Two cast covers close the belt drives on either side of a robot's forearm. Each needs a seal against coolant and swarf, so that's 800 a year.

Seen from the side, with the wrist's axis as origin, the joint's outline is a half circle of radius 56 mm that runs back, 112 mm high, to x 360, where the corners have radius 38. The milled rim on the arm is about 9 mm wide, measured in from that outline; the cover's is nearly 10.

Six M4 screws pass through the joint: at x 86 and 218, 50.5 mm above and below the axis, and on the centre line at x −50.5 and 354.5.

The covers come off whenever a belt is tensioned. Nothing should show outside the joint. Some grease mist gets at it from within.

Both faces are milled flat, so a thin sheet is enough: 0.5 mm NBR, which stands coolant and grease. The screws squeeze it to about 0.4 mm. A steel-rule die cuts the outline and all six holes in one stroke.

The outer edge lies 1.5 mm inside the joint's outline. Rubber keeps its volume: squeezed from 0.5 to 0.4 mm, the 7.6 mm on the arm's rim spreads to 9.5 mm, just under 1 mm at each edge. It stays hidden, even with the 0.25 mm of play that the screws have in its holes. With the edge only 0.2 mm inside, 8.9 mm would spread to 11.1 mm, about 1.1 mm at each edge, and some 0.9 mm would show. The inner edge lies 11 mm in. That is wider than either rim: the land is covered right up to its inner edge even if the sheet is laid a little off, and the loose edge hangs inside.

The strip is 9.5 mm wide. With 4.5 mm holes 5.5 mm in from the outline, 1.75 mm of rubber is left outside each hole, and the 3.25 mm inside it holds the strip together when the cover is lifted. The screws line the gasket up; it needs no other location.

CAD program (CadQuery, mm):

```python
"""Cover gasket."""

import cadquery as cq

FOREARM_LENGTH = 738
CLEAR = {3: 3.4, 4: 4.5, 5: 5.5, 6: 6.6, 8: 9, 10: 11, 12: 13.5}

FORK_REAR = -378
FORK_HALF = 56
FORK_CORNER = 38
GASKET = 0.5
COVER_SCREW_INSET, COVER_SCREW_X = 5.5, (86, 218)  # from J5
GASKET_OUTER, GASKET_INNER = 1.5, 11  # in from the fork's outline; the squeezed rubber spreads outward by 1 mm
FORK_LENGTH = FOREARM_LENGTH + FORK_REAR
COVER_BOLTS = [(x, z * (FORK_HALF - COVER_SCREW_INSET)) for x in COVER_SCREW_X for z in (1, -1)] + [(COVER_SCREW_INSET - FORK_HALF, 0), (FORK_LENGTH - COVER_SCREW_INSET, 0)]


def fork_outline(inset):
    """The fork and its covers seen from the side, about the J5 axis."""
    r, end, corner = FORK_HALF - inset, FORK_LENGTH - inset, FORK_CORNER - inset
    return (
        cq.Workplane("XY")
        .moveTo(0, -r)
        .lineTo(end - corner, -r)
        .tangentArcPoint((end, corner - r), relative=False)
        .lineTo(end, r - corner)
        .tangentArcPoint((end - corner, r), relative=False)
        .lineTo(0, r)
        .threePointArc((-r, 0), (0, -r))
        .close()
    )


result = (
    fork_outline(GASKET_OUTER).extrude(GASKET)
    .cut(fork_outline(GASKET_INNER).extrude(GASKET))
    .faces(">Z").workplane(origin=(0, 0, GASKET))
    .pushPoints(COVER_BOLTS)
    .hole(CLEAR[4])
)
```
